A displacement sensor's plunger must follow a carriage without lost motion. This part reaches sideways from the carriage to the pin that drives the plunger.

Datum: the pin's axis, which runs along the travel; y toward the carriage, z up. The pin has a 6 mm shank, 8 mm long, with a flat on top, 2 mm above its axis. It must not turn or slide once set.

The carriage offers a flat vertical face, square to the travel, from y 18.5 on and from z -12.2 to -2.2. It has M4 threads at y 23.5 and 49.5, z -7.2. The sensor's height can differ by 0.2 mm from rig to rig.

Fixed parts pass at y -6 and below z -14.7.

The plunger drags with a few newtons, but someone may push the carriage by this part's free end with 200 N. Outdoors, five a year.

Lost motion goes straight into the reading, so the arm should be stiff and fixed flat against the carriage. I mill it from 8 mm aluminium plate and anodise it.

It overhangs the carriage's face by 23.5 mm. There it is 24.5 mm high, so 200 N at the tip gives 200 x 23.5/(24.5 x 8²/6) = 18 MPa. The tip ends at y -5, which leaves 1 mm to the fixed parts, and the lower edge clears them by 2.5 mm.

The pin sits in a 6 mm hole through the full thickness. An M4 thread from the top edge leads a screw onto its flat, which stops it from turning and sliding. The two 4.5 mm holes for the carriage's M4 screws let the plate float by 0.25 mm before they are tightened. That takes up the difference in the sensor's height.

The part in CadQuery (millimetres):

```python
"""Link plate."""

import cadquery as cq

CLEAR = {3: 3.4, 4: 4.5, 5: 5.5, 6: 6.6}
LEVELLING = 5  # each way
PAD_T = 2
DISC_T, LOCK_T = 9, 7
LOCK_Z = PAD_T + DISC_T + LEVELLING
FRAME_Z = LOCK_Z + LOCK_T
BLOCK_H = 39
SHEET_T = 1.2
SHELF_Z = FRAME_Z + BLOCK_H  # underside
BEAM_W = 20
SPACER_H = 12
BEAM_Y, BEAM_Z = -116, SHELF_Z + SHEET_T + SPACER_H + BEAM_W / 2
CLAMP_FLAT = 15.5
TUBE_Y = BEAM_Y + BEAM_W / 2 + CLAMP_FLAT
DECK_Z = 68
ADAPTER_T = 10
ADAPTER_MID = DECK_Z + ADAPTER_T / 2
LINK_T = 8
LINK_RIM = [(-36, DECK_Z), (-36, 85), (-45, 92.5), (-75, 92.5), (-81, 88.5), (-95.5, 88.5), (-95.5, DECK_Z)]  # y, z
LINK_SCREW_Y = (-41, -67)
EYE_W = 6
PIN_SEAT = 6
PIN_FLAT = 2
PIN_Z = BEAM_Z - EYE_W / 2 - PIN_FLAT


def link_blank():
    """As y and z from the link pin's axis."""
    corners = [(y - TUBE_Y, z - PIN_Z) for y, z in LINK_RIM]
    return (
        cq.Workplane("XY")
        .polyline(corners)
        .close()
        .extrude(LINK_T)
        .edges(cq.selectors.NearestToPointSelector((*corners[4], LINK_T / 2)))
        .fillet(3.5)  # the cutter's corner
    )


link = (
    link_blank()
    .faces(">Z")
    .workplane(origin=(0, 0, 0))
    .hole(PIN_SEAT)
    .pushPoints([(y - TUBE_Y, ADAPTER_MID - PIN_Z) for y in LINK_SCREW_Y])
    .hole(CLEAR[4])
)
screw = cq.Workplane("XZ", origin=(0, 0, LINK_T / 2)).circle(4 / 2).extrude(-PIN_Z)
link = link.cut(screw)  # M4, onto the pin's flat

result = link
```
